Pressed on a small motor's knurled 1.2 mm shaft, this pinion drives a 24-tooth acetal wheel of module 0.3 with 25° teeth and a 1.5 mm face, at 4.92 mm centres. It turns at up to 14,600 rpm and passes 7.4 mN m at stall, with the motor warm behind it. The motor is fitted with the pinion already on, through a 4.03 mm hole; 100,000 a year.

Nine teeth fit the centres. They measure 3.4 mm over the tips and pass the 4.03 mm hole. That leaves at most about 0.4 mm of metal between the tooth roots and the 1.15 mm bore. A plastic pinion that thin would creep or split on a press fit beside a warm motor, so this one is brass.

Free-cutting C360 is turned, drilled and parted from bar, then hobbed while held on its bore, so the teeth run true to the shaft. That matters at 14,600 rpm.

At 2 mm it is 0.5 mm longer than the wheel's face, 0.25 mm at each end. The wheel's end play takes up 0.1 mm of that, so it stays fully engaged if the pinion is pressed on up to 0.15 mm high or low. The bore's entry has a 0.1 mm lead-in for the shaft. The tooth force at stall is only 7.4 / 1.35 = 5.5 N.

CAD program (CadQuery, mm):

```python
"""Motor pinion."""

from math import acos, atan, cos, degrees, hypot, pi, radians, sin, tan
import cadquery as cq

MODULE, PINION = 0.3, 9
SHIFT = 0.2  # the pinion's, in modules; the wheel has as much the other way
STOUT = 0.07  # likewise, added tooth thickness
ADDENDUM, MATE_ADDENDUM = 1, 1
BACKLASH = 0.07
PRESSURE_ANGLE, TIP_CLEARANCE = 25, 0.1
FLANK_DEPTH = 0.7  # modules under the pitch line, where the root's round begins
PINION_BORE = 1.15
PINION_LENGTH = 2
PINION_LEAD = 0.1


def toward(radius, angle):
    return radius * cos(radians(angle)), radius * sin(radians(angle))


def gear_outline(module, count, shift, stout, addendum, mate_addendum, backlash):
    """Involute teeth, each flank two arcs, with one round from flank to flank; the first tooth points along x."""
    alpha, pitch, step = radians(PRESSURE_ANGLE), module * count / 2, 360 / count
    base, tip = pitch * cos(alpha), pitch + module * (addendum + shift)
    thickness = module * (pi / 2 + 2 * shift * tan(alpha) + stout) - backlash / 2
    half_at_base = thickness / (2 * pitch) + tan(alpha) - alpha
    foot_roll, tip_roll = (tan(acos(base / radius)) for radius in (max(base, pitch - module * (FLANK_DEPTH - shift)), tip))
    to_gap = foot_roll + pi / count - half_at_base
    root = min(base * (1 / cos(to_gap) - tan(to_gap) + foot_roll), pitch - module * (mate_addendum - shift) - TIP_CLEARANCE)

    def flank(middle, side):
        rolls = [foot_roll + (tip_roll - foot_roll) * share for share in (0, 0.3, 0.55, 0.8, 1)]
        return [toward(base * hypot(1, roll), middle + side * degrees(half_at_base - roll + atan(roll))) for roll in rolls]

    outline = cq.Workplane("XY").moveTo(*flank(0, -1)[0])
    for middle in (k * step for k in range(count)):
        points = [*flank(middle, -1), toward(tip, middle), *reversed(flank(middle, 1)), toward(root, middle + step / 2), flank(middle + step, -1)[0]]
        for k in range(1, len(points), 2):
            outline = outline.threePointArc(points[k], points[k + 1])
    return outline.close()


result = (
    gear_outline(MODULE, PINION, SHIFT, STOUT, ADDENDUM, MATE_ADDENDUM, BACKLASH)
    .extrude(PINION_LENGTH)
    .faces("<Z")
    .workplane(origin=(0, 0, 0))
    .cskHole(PINION_BORE, PINION_BORE + 2 * PINION_LEAD, 90)
)
```
